- Job: blunt the pressure shocks that reach a hydraulic gauge when a pressed part breaks free, yet let the pointer follow a full rise within 3 seconds.
- Place: the mouth of the gauge's stem, tapped M4 x 0.7 for 6.5 mm from the end face. A 3.3 mm bore carries on behind it.
- It must stay wholly inside the stem, and come out from the open end for cleaning.
- Load: up to 1,000 bar. If the press side collapses at once, that pressure is briefly trapped behind the part and pushes it outwards.
- Surroundings: hydraulic oil, -10 to 50 °C.
- Quantity: 20,000 a year.

The part is a small screw with a hole through it. The hole is 0.6 mm across, about 1/30 of the area of the 3.3 mm bore behind, so it throttles the oil. How long it delays a collapse depends on the gauge's tube, which holds about 6 cm³ and gives up some 0.3 cm³ as 1,000 bar falls to nothing. The hole passes about 90 cm³/s at first and less as the pressure falls, so this takes roughly 2 × 0.3 / 90 = 0.007 s. Only shocks of a few milliseconds are surely blunted; whether that spares the pointer has to be tested on a press. The response time still has to be tested.

At 20,000 a year I cold head it in brass C260 and roll the M4 thread; only the orifice is drilled. The 2 mm hexagon socket is 2.2 mm deep and faces the open end, so a key can remove the screw. It also shortens the drilled length from 5 to 2.8 mm, under five drill diameters.

A length of 5 mm leaves 1.5 mm of the tapped depth free, so the screw can sit below the end face. Nothing clamps it there, so a low-strength thread locker keeps it from turning out, yet lets the key free it. Trapped pressure pushes on it with 12.6 mm² × 100 MPa = 1.26 kN. If half the thread's 4.2 mm length is metal, π × 3.2 × 2.1 = 21 mm² resists in shear, which gives 60 MPa. Both ends are chamfered 0.4 mm; the inner one starts the thread.

CAD program (OpenSCAD, mm):

```openscad
// Restrictor. z = 0 is the end with the hexagon socket, 0.5 mm inside the stem's end face; z runs into the stem.

$fn = 96;

RESTRICTOR_D = 4;
RESTRICTOR_L = 5;
ORIFICE_D = 0.6;
KEY_AF = 2;
KEY_DEPTH = 2.2;
CHAMFER = 0.4;
eps = 0.01;

module body() {
    r = RESTRICTOR_D / 2;
    rotate_extrude()
        polygon([
            [0, 0],
            [r - CHAMFER, 0],
            [r, CHAMFER],
            [r, RESTRICTOR_L - CHAMFER],
            [r - CHAMFER, RESTRICTOR_L],
            [0, RESTRICTOR_L]
        ]);
}

module hex_key() {
    translate([0, 0, -eps])
        cylinder(r = KEY_AF / 2 / cos(30), h = KEY_DEPTH + eps, $fn = 6);
}

module orifice() {
    translate([0, 0, -2 * eps])
        cylinder(d = ORIFICE_D, h = RESTRICTOR_L + 4 * eps);
}

difference() {
    body();
    hex_key();
    orifice();
}
```
